The rear grip of a hand plane takes the push: up to 200 N forward, anywhere up its height.

Datum: the point where the holding rod's axis meets the flat pad under the grip.

- The pad is 25 mm wide and runs from 58 mm ahead to 13 mm behind.
- The rod is M6 and leans forward 25 degrees from upright. A nut, 14 mm in diameter and 18 mm long, bears 74.5 mm along it and must stay below the surface.
- Around the rod stands a leaning boss, up to 15 mm across and 10.5 mm long.
- A tapered peg on the pad, 44 mm ahead, is 9 mm across at its foot and 3 mm high.
- The blade's thumb lever hangs 103 mm above the pad, 36 mm ahead.
- Fingers need room ahead of the grip.
- Used in damp, unheated workshops. Cost is tight at 20,000 a year.

A curved grip with a leaning bore is slow to make in wood. I mould it in phenolic, parted on its middle plane, with cores along the rod's line.

It leans with the rod and ends in a horn over the web of the hand. It is 23 to 24 mm thick and rises 94 mm above the pad, under the thumb lever. The foot reaches far forward, which gives the rod a long lever against tipping, while the front above it is cut back for the fingers.

A tapered hollow clears the boss and evens the walls. It ends 5 mm below the nut, so the nut stands on solid material. Under a 200 N push at the top, bending stays below 10 MPa.

The leaning rod also pulls the grip backward, with tan 25 = 0.47 of its downward force. Friction alone may not hold that, so a pocket in the foot catches the peg. The peg also limits twist to about 1 degree.

CAD program (FreeCAD, mm):

```python
"""Tote, the plane's rear grip.

x runs from the plane's toe to its heel, and z = 0 is the sole.
The brief's datum, where the rod's axis meets the pad, is at (232, 0, 6.5).
"""

import FreeCAD as App
import Part
from FreeCAD import Vector

M6 = 6
M6_CLEAR = 6.6
PAD_H = 6.5
ROD_X = 232
ROD_LEAN = 25
PEG_X, PEG_D, PEG_H, PEG_PLAY = 188, 9, 3, 0.8  # keeps the tote from twisting and from sliding back
TOTE_SEAT = 74.5
CORE_D = 17
ROD_HOLE_L = 5
NUT_D = 14
NUT_SEAT_R = 1.5
TOTE_ROWS = [  # sections from the foot to the horn: front (x, z), back (x, z)
    ((175, 4), (243, -30), 23), ((177, 11), (244, -23), 23), ((184, 14.5), (244.5, -16), 23),
    ((194, 15), (244.5, -8), 23), ((204, 15.5), (244.5, 1), 23), ((210, 18), (244, 10), 23),
    ((210.5, 24), (242.5, 20), 23), ((206.5, 32), (240, 31), 23.5), ((200, 43), (235.5, 43), 24),
    ((193, 55), (229, 55), 24), ((186, 67), (221, 67), 23.5), ((181, 77), (215, 77), 23),
    ((177.5, 84), (216, 84), 23), ((175, 89), (223, 89), 23), ((173, 94), (232, 94), 23),
    ((171, 100), (234.5, 100), 23), ((169, 106), (230, 106), 23)]
TOTE_CROWN, TOTE_CROWN_R = Vector(234, 0, 7), 94  # centre and radius of the domed top


def turned(profile):
    """A round piece about z."""
    points = [Vector(r, 0, z) for r, z in profile]
    face = Part.Face(Part.makePolygon(points + points[:1]))
    return face.revolve(Vector(0, 0, 0), Vector(0, 0, 1), 360)


def on_rod(piece):
    return piece.rotated(Vector(0, 0, 0), Vector(0, 1, 0), -ROD_LEAN).translated(Vector(ROD_X, 0, PAD_H))


def grip_cores(seat):
    """The bores of a grip about its rod: a hollow from below, and from above the nut's seat with the rod's hole."""
    roof = seat - ROD_HOLE_L
    hollow = turned([(0, -8), (CORE_D / 2 + 1, -8), (M6_CLEAR / 2 + 0.2, roof), (0, roof)])
    nut_seat = turned([(0, roof), (M6_CLEAR / 2, roof), (M6_CLEAR / 2 + 0.1, seat), (NUT_D / 2 + 0.15, seat),
                       (NUT_D / 2 + 1, seat + 50), (0, seat + 50)])
    # the rim of the nut's seat is the third circle by radius
    circles = [edge for edge in nut_seat.Edges if isinstance(edge.Curve, Part.Circle)]
    rim = sorted(circles, key=lambda edge: edge.Curve.Radius)[2]
    return hollow, nut_seat.makeFillet(NUT_SEAT_R, [rim])


def tote_cores():
    """From below the hollow, with room for the body's boss and peg; from above the nut's seat."""
    hollow, seat = (on_rod(core) for core in grip_cores(TOTE_SEAT))
    boss = Part.makeCone(M6 + 1.2, M6, 6, Vector(ROD_X - 4.5, 0, PAD_H))
    peg = Part.makeCone(PEG_D / 2 + PEG_PLAY, (PEG_D - PEG_H + PEG_PLAY) / 2, PEG_H + PEG_PLAY,
                        Vector(PEG_X + PEG_PLAY / 2, 0, PAD_H))
    return [hollow, boss, peg, seat]


def slot(front, back, thickness):
    """A slot's outline, square to the xz plane, between its front and back tips."""
    radius = thickness / 2
    along = (back - front).normalize() * radius
    side = Vector(0, radius, 0)
    a, b = front + along, back - along
    return Part.Wire([
        Part.LineSegment(b + side, a + side).toShape(),
        Part.Arc(a + side, front, a - side).toShape(),
        Part.LineSegment(a - side, b - side).toShape(),
        Part.Arc(b - side, back, b + side).toShape(),
    ])


sections = []
for (x0, z0), (x1, z1), thickness in TOTE_ROWS:
    sections.append(slot(Vector(x0, 0, z0), Vector(x1, 0, z1), thickness))

above_pad = Part.makeBox(200, 100, 200, Vector(ROD_X - 100, -50, PAD_H))
crown = Part.makeSphere(TOTE_CROWN_R, TOTE_CROWN, Vector(0, 1, 0))  # poles at the sides, clear of the domed top

tote = Part.makeLoft(sections, True, False, False, 8).common(above_pad).common(crown)
dome = [face for face in tote.Faces if isinstance(face.Surface, Part.Sphere)][0]
tote = tote.makeFillet(2, dome.Edges)
for core in tote_cores():
    tote = tote.cut(core)

result = tote
Part.show(result)
```
